Design the fixed foot of a 10 kg robot arm. Datum: floor centre, x to the rear, z up; mm.

- Floor: M16 anchors at (±155, ±155), 12 mm dowels at (0, ±172).
- Top: a reducer's output, 172 across, rests at z = 201 and is held from below by ten M12 on a 142 circle. A 98 mm sleeve flange hangs through its middle with the cables. Grease leaves at (−66, 0) and must reach the outside.
- The turret's skirt, 262 across, turns at z = 207.
- Rear: a 184 × 172 socket plate at x = 234, centred at z = 100, eight M5 round 164 × 154.
- Below: a 304 mm closing plate, 3 thick, twelve M5 on a 290 circle, heads above the floor.
- Box top: an M25 × 1.5 breather at (208, −28) and an M8 × 1 screw plug at (186, 62).
- Inside, screwed from below: a cable clip, M5 at (100, −46), and an earth terminal, M4 at (0, 98).
- Pins: one at (71, 0) clocks the reducer, 7 mm in the base and 6 mm in the output; a 4 mm mastering pin enters the neck's −y side at z = 197.
- A 28 mm stop pin, 105 long, stands at (162, 0) with 57 showing above z = 196. It is struck with 34 kN, 45 above its socket.

Tilting moment: 2400 N m in service, 3900 in an emergency stop. IP65. 200 a year.

The base must carry 3900 N m of tilt and enclose the cables, and its mass does no harm. That suits ductile iron, sand-cast upright; 200 a year pays for a pattern. Cone and rear socket box form one room, so one core makes both.

The cone's wall is about 10 mm. As a closed ring, 266 outside and 246 inside, the neck sees about 8 MPa; the box closes it behind. Four pairs of ribs run from the cone toward the anchors on a foot 370 square and 20 thick. The top keeps 23 mm under the M12 heads.

The stop blow puts 34 kN × 45 mm = 1530 N m into the pin's socket, so the pin sits 48 deep in a 56 mm boss that reaches down into the room and keeps the hole blind. A 7 mm recess below takes plate, gasket and screw heads. Grease drops through a 6 mm port into a cross-hole with a plug in the neck.

The model, in CadQuery:

```python
"""Base."""

import math
import cadquery as cq

DRAFT, STOCK = 1.5, 3  # castings
LEAD = 0.6  # lead-in chamfers
CORD, CORD_SET, GROOVE = 2, 1.5, 2.8  # O-rings: cord, groove depth and width
DOWEL_SHANK = (7, 8)
ZERO_HOLE = 4, 6  # each joint has two, one in either link; they take the pins of the mastering gauge when it stands at zero
PITCH = {3: 0.5, 4: 0.7, 5: 0.8, 6: 1, 8: 1.25, 10: 1.5, 12: 1.75}
CLEAR = {3: 3.4, 4: 4.5, 5: 5.5, 6: 6.6, 8: 9, 10: 11, 12: 13.5}
WAYS = {"+X": (1, 0, 0), "-X": (-1, 0, 0), "+Y": (0, 1, 0), "-Y": (0, -1, 0), "+Z": (0, 0, 1), "-Z": (0, 0, -1)}


class Cycloid:
    """A two-stage cycloidal reducer with its main bearings. The output face is z = 0, the input lies toward +z."""

    def __init__(self, carrier, out_pcd, out_count, out_screw):
        self.carrier = carrier
        self.out_pcd, self.out_count, self.out_screw = out_pcd, out_count, out_screw


class Stop:
    """An unhardened pin, pressed to the floor of its socket; the end that stands out wears a polyurethane buffer."""

    def __init__(self, d, length, proud, buffer):
        self.d, self.length, self.proud, self.buffer = d, length, proud, buffer


class Bore:
    """A machined seat: (diameter, depth) of each step, from its mouth at `at`, which opens toward `way`."""

    def __init__(self, way, at, steps, lead=LEAD):
        self.way, self.at, self.steps, self.lead = way, at, steps, lead


class Holes:
    """Like holes that open toward `way`: "drill", "tap", "ream" or, in a jig and to the floor, "jig ream"; sink is the diameter and depth of a counterbore."""

    def __init__(self, way, spots, d, depth, kind="drill", sink=(), pitch=0):
        self.way, self.spots, self.d, self.depth = way, spots, d, depth
        self.kind, self.sink, self.pitch = kind, sink, pitch


class Groove:
    """For an O-ring of this bore, in a face that looks toward `way`."""

    def __init__(self, way, at, inside):
        self.way, self.at, self.inside = way, at, inside


class Facing:
    """A machined face: all that stands above it within a rounded rectangle about `at` is cut away."""

    def __init__(self, way, at, wide, high, corner, deep=15):
        self.way, self.at = way, at
        self.wide, self.high, self.corner, self.deep = wide, high, corner, deep


def facing(way, at=(0, 0, 0)):
    """The plane through `at` that looks along `way`."""
    return cq.Plane(at, (0, 1, 0) if "X" in way else (1, 0, 0), WAYS[way])


def ring(way, at, pcd, count, start=None):
    """Spots on a pitch circle; without a start they straddle the plane's x."""
    start = 180 / count if start is None else start
    turns = [math.radians(start + 360 * k / count) for k in range(count)]
    return [facing(way, at).toWorldCoords((pcd / 2 * math.cos(t), pcd / 2 * math.sin(t), 0)).toTuple() for t in turns]


def zero_holes(way, *spots):
    return Holes(way, list(spots), *ZERO_HOLE, "jig ream")


def stop_seat(way, at, stop, sunk=0):
    """The pin's socket, under a spot face so deep for the buffer."""
    return Bore(way, at, [(stop.buffer + 2, sunk)] * bool(sunk) + [(stop.d - STOP_PRESS, sunk + stop.length - stop.proud)])


def clip_arm(bundle):
    """From the screw of a P-clip to the middle of what it holds."""
    return bundle / 2 + CLIP_BAND + CLIP_SCREW


J1_REDUCER = Cycloid(172, 142, 10, 12)
CYCLOID_PILOT = 4
J1_STOP = Stop(28, 105, 57, 42)
STOP_PRESS = 0.03
GREASE_PLUG = 8  # M8 x 1: a collared plug (DIN 908) in the box's top, a taper plug (DIN 906) in the round neck
VENT = 25
J1_BUNDLE = 30
CLIP_BAND = 2
CLIP_SCREW = 5
FOOT, FOOT_THICK, FOOT_CORNER = 370, 20, 30
ANCHOR_SQUARE, ANCHOR, ANCHOR_SEAT = 310, 18, 25  # M16 anchors
BASE_TOP, BASE_NECK, BASE_CEILING = 205, 131, 178
BASE_CONE = [(0, 10), (163, 10), (BASE_NECK + 1, 183, 40), (BASE_NECK, BASE_TOP + STOCK), (0, BASE_TOP + STOCK)]
BASE_ROOM = [(0, -28), (133, -28), (135, -STOCK), (135, 22), (149, 34, 8), (123, BASE_CEILING - STOCK, 10), (48, BASE_CEILING - STOCK), (48, BASE_TOP + STOCK), (46, 232), (0, 232)]
RIB_APART, RIB_OUT, RIB_TOP = 34, 212, 112
BOX_REAR, BOX_WIDE, BOX_TOP, BOX_ROOM = 234, 206, 195, 146
BOX_WINDOW, BOX_MIDDLE = (144, 136), 100
FLOOR_PLATE = 304
FLOOR_RECESS = 7
SPOT_FACE = 2  # under the stop pin's buffer
J1_STOP_AT, VENT_AT, BOX_PLUG_AT, STOP_BOSS = (162, 0, BOX_TOP + 3), (208, -28, BOX_TOP + 2), (186, 62, BOX_TOP + 6), 56
CARRIER_Z = BASE_TOP - CYCLOID_PILOT
BASE_SOLE = Facing("-Z", (20, 0, 0), 480, 400, 10)
BASE_FACE = Facing("+Z", (0, 0, BASE_TOP), 360, 360, 180)
BASE_REAR = Facing("+X", (BOX_REAR, 0, BOX_MIDDLE), 240, 240, 10)
BASE_SEAT = Bore("+Z", (0, 0, BASE_TOP), [(J1_REDUCER.carrier, CYCLOID_PILOT), (102, 32)])
BASE_GROOVE = Groove("+Z", (0, 0, CARRIER_Z), 160)
BASE_RECESS = Bore("-Z", (0, 0, 0), [(FLOOR_PLATE + 2, FLOOR_RECESS)])
ANCHORS = Holes("+Z", [(x * ANCHOR_SQUARE / 2, y * ANCHOR_SQUARE / 2, ANCHOR_SEAT + 2) for x in (-1, 1) for y in (-1, 1)], ANCHOR, 28, sink=(34, 2))
FLOOR_DOWELS = Holes("-Z", [(0, y, 0) for y in (-172, 172)], 12, 12, "ream")
CARRIER_HOLES = Holes("-Z", ring("-Z", (0, 0, BASE_CEILING - STOCK), J1_REDUCER.out_pcd, J1_REDUCER.out_count), CLEAR[J1_REDUCER.out_screw], 27, sink=(20, STOCK))
CARRIER_DOWEL = Holes("+Z", ring("+Z", (0, 0, CARRIER_Z), J1_REDUCER.out_pcd, 1, 0), *DOWEL_SHANK, "ream")
FLOOR_TAPS = Holes("-Z", ring("-Z", (0, 0, FLOOR_RECESS), FLOOR_PLATE - 14, 12), 5, 8, "tap")
REAR_TAPS = Holes("+X", [(BOX_REAR, y, BOX_MIDDLE + z) for y in (-82, 0, 82) for z in (-77, 0, 77) if y or z], 5, 8.5, "tap")
J1_STOP_SEAT = stop_seat("+Z", J1_STOP_AT, J1_STOP, SPOT_FACE)
BASE_ZERO = zero_holes("-Y", (0, -BASE_NECK - 1, BASE_TOP - 8))
DRAIN_AT, DRAIN, DRAIN_Z = (-66, 0, CARRIER_Z), 6, 187
DRAIN_GROOVE, DRAIN_PORT = Groove("+Z", DRAIN_AT, 8), Holes("+Z", [DRAIN_AT], DRAIN, CARRIER_Z - DRAIN_Z)
DRAIN_TAP = Holes("-X", [(-BASE_NECK - 1, 0, DRAIN_Z)], GREASE_PLUG, 12, "tap", pitch=1)
DRAIN_WAY = Holes("-X", DRAIN_TAP.spots, GREASE_PLUG - 1, BASE_NECK + DRAIN_AT[0] + 4)
J1_LOOP = [(0, 0, 28), (-96, -68, 28), (-96, -68, 148), (100, -68, 148)]  # the cables hang from the sleeve round these corners to a clip
BASE_CLIP_TAP = Holes("-Z", [(J1_LOOP[3][0], J1_LOOP[3][1] + clip_arm(J1_BUNDLE), J1_LOOP[3][2] + J1_BUNDLE / 2 + CLIP_BAND - 2.5)], 5, 14, "tap", (22, 2.5))
BASE_EARTH = Holes("-Z", [(0, 98, 166)], 4, 10, "tap", (22, 2.5))  # on a boss under the top
VENT_TAP = Holes("+Z", [VENT_AT], VENT, 15, "tap", (34, 2), 1.5)
BOX_PLUG_TAP = Holes("+Z", [BOX_PLUG_AT], GREASE_PLUG, 20, "tap", (16, 2), 1)


def outline(*corners):
    """A polygon through (x, y) corners; a third number rounds that corner."""
    shape = cq.Sketch().polygon([corner[:2] for corner in (*corners, corners[0])])
    for x, y, *radius in corners:
        if radius:
            shape = shape.vertices(cq.selectors.NearestToPointSelector((x, y, 0))).fillet(radius[0]).reset()
    return shape


def rounded(wide, high, corner):
    """A rectangle with round corners, which may grow to a circle."""
    if wide == high == 2 * corner:
        return cq.Sketch().circle(corner)
    return cq.Sketch().rect(wide, high).vertices().fillet(corner).reset()


def spun(profile, plane=cq.Plane.XY()):
    """The profile of (radius, height) corners, revolved about the plane's normal."""
    body = cq.Workplane("XZ").placeSketch(outline(*profile)).revolve(360, (0, 0, 0), (0, 1, 0))
    return cq.Workplane(obj=body.val().moved(cq.Location(plane)))


def prism(sketch, high, plane):
    return cq.Workplane(plane).placeSketch(sketch).extrude(high)


def drafted(sketch, up, at, edge, draft=DRAFT):
    """The sketch drawn up from a parting plane with draft; edge rounds the far edges."""
    return cq.Workplane("XY", origin=at).placeSketch(sketch).extrude(up, taper=draft).faces(">Z").edges().fillet(edge)


def stub(way, at, d, high, draft=3):
    """A round boss that rises from `at` along `way`."""
    return spun([(0, 0), (d / 2, 0), (d / 2 - high * math.tan(math.radians(draft)), high), (0, high)], facing(way, at))


def pitch_of(holes):
    return holes.pitch or PITCH[holes.d]


def hole_profile(holes, over=8):
    """Half a hole, from above its mouth down to the drill's point."""
    r, depth = holes.d / 2, holes.depth
    core, further = {"drill": (r, 0), "jig ream": (r, 0), "ream": (r - 0.1, 1.5)}.get(holes.kind) or (r - pitch_of(holes) / 2, 2.5 * pitch_of(holes))
    mouth = [(holes.sink[0] / 2, over), (holes.sink[0] / 2, -holes.sink[1]), (r, -holes.sink[1])] if holes.sink else [(r, 1)]
    pilot = [(core, -depth), (core, -depth - further)] if further else []
    return [(0, mouth[0][1]), *mouth, (r, -depth), *pilot, (0, -depth - further - core * math.tan(math.radians(20)))]


def drill(body, *groups):
    for holes in groups:
        tool = spun(hole_profile(holes)).val()
        body = body.cut(cq.Compound.makeCompound([tool.moved(cq.Location(facing(holes.way, spot))) for spot in holes.spots]))
    return body


def bore(body, *seats):
    for seat in seats:
        profile, top = [(0, 3), (seat.steps[0][0] / 2 + seat.lead, 3)], 0
        for d, depth in seat.steps:
            profile += [(d / 2 + seat.lead, -top), (d / 2, -top - seat.lead), (d / 2, -depth)]
            top = depth
        body = body.cut(spun([*profile, (0, -top)], facing(seat.way, seat.at)))
    return body


def groove(body, *grooves):
    for seal in grooves:
        middle = seal.inside + CORD
        body = body.cut(cq.Workplane(facing(seal.way, seal.at)).circle((middle + GROOVE) / 2).circle((middle - GROOVE) / 2).extrude(-CORD_SET))
    return body


def face_off(body, *faces):
    for face in faces:
        body = body.cut(prism(rounded(face.wide, face.high, face.corner), face.deep, facing(face.way, face.at)))
    return body


def blend(body, feature, radius):
    """Adds the feature and rounds the edges that it makes where it meets the body."""
    joined = body.union(feature)
    edges = cq.Compound.makeCompound(joined.edges().vals())
    seam = edges.cut(*body.edges().vals(), *feature.edges().vals())
    return joined.newObject(seam.Edges()).fillet(radius)


def base_outside():
    base = drafted(rounded(FOOT, FOOT, FOOT_CORNER), FOOT_THICK + STOCK, (0, 0, -STOCK), 4)
    base = blend(base, spun(BASE_CONE), 8)
    box = drafted(rounded(BOX_REAR + 6, BOX_WIDE, 12), BOX_TOP + STOCK, (BOX_REAR / 2 + 3, 0, -STOCK), 6, draft=1.2)
    base = blend(base, box, 5)
    sections = [
        rounded(out - 100, thick, 4).moved(cq.Location(cq.Vector((out + 100) / 2, 0, z))).faces().val().outerWire()
        for z, out, thick in ((FOOT_THICK - 2, RIB_OUT, 15), (RIB_TOP, BASE_NECK + 4, 10))
    ]
    rib = cq.Solid.makeLoft(sections, True)
    ribs = [
        rib.moved(cq.Location((0, 0, 0), (0, 0, 1), turn) * cq.Location((0, y, 0)))
        for turn in (45, 135, 225, 315) for y in (-RIB_APART, RIB_APART)
    ]
    base = blend(base, cq.Workplane(obj=cq.Compound.makeCompound(ribs)), 2)
    for x, y, _ in ANCHORS.spots:
        base = base.union(stub("+Z", (x, y, FOOT_THICK - 2), 46, 9))
    for (x, y, z), d in ((J1_STOP_AT, STOP_BOSS), (VENT_AT, 42), (BOX_PLUG_AT, 28)):
        base = base.union(stub("+Z", (x, y, BOX_TOP - 2), d, z - BOX_TOP + 2))
    return base


def base_room():
    """Cone and connector box are one room, open below, behind and through the top."""
    room = (
        spun(BASE_ROOM)
        .union(drafted(rounded(BOX_ROOM, BOX_WIDE - 20, 10), BOX_TOP - 31, (BOX_REAR - 16 - BOX_ROOM / 2, 0, 22), 6))
        .union(prism(rounded(*BOX_WINDOW, 14), 45, facing("+X", (BOX_REAR - 25, 0, BOX_MIDDLE))))
    )
    bosses = [(J1_STOP_AT, STOP_BOSS, J1_STOP_AT[2] - J1_STOP_SEAT.steps[-1][1] - 7)] + [(holes.spots[0], 18, holes.spots[0][2]) for holes in (BASE_EARTH, BASE_CLIP_TAP)]
    for (x, y, _), d, end in bosses:  # they keep these holes blind
        room = room.cut(stub("-Z", (x, y, BOX_TOP), d, BOX_TOP - end))
    return room


base = base_outside().cut(base_room())
base = face_off(base, BASE_SOLE, BASE_FACE, BASE_REAR)
base = bore(base, BASE_SEAT, BASE_RECESS, J1_STOP_SEAT)
base = groove(base, BASE_GROOVE, DRAIN_GROOVE)
base = drill(base, ANCHORS, FLOOR_DOWELS, CARRIER_HOLES, CARRIER_DOWEL, FLOOR_TAPS, REAR_TAPS, BASE_EARTH, BASE_CLIP_TAP, VENT_TAP, BOX_PLUG_TAP, DRAIN_PORT, DRAIN_TAP, DRAIN_WAY, BASE_ZERO)

result = base
```
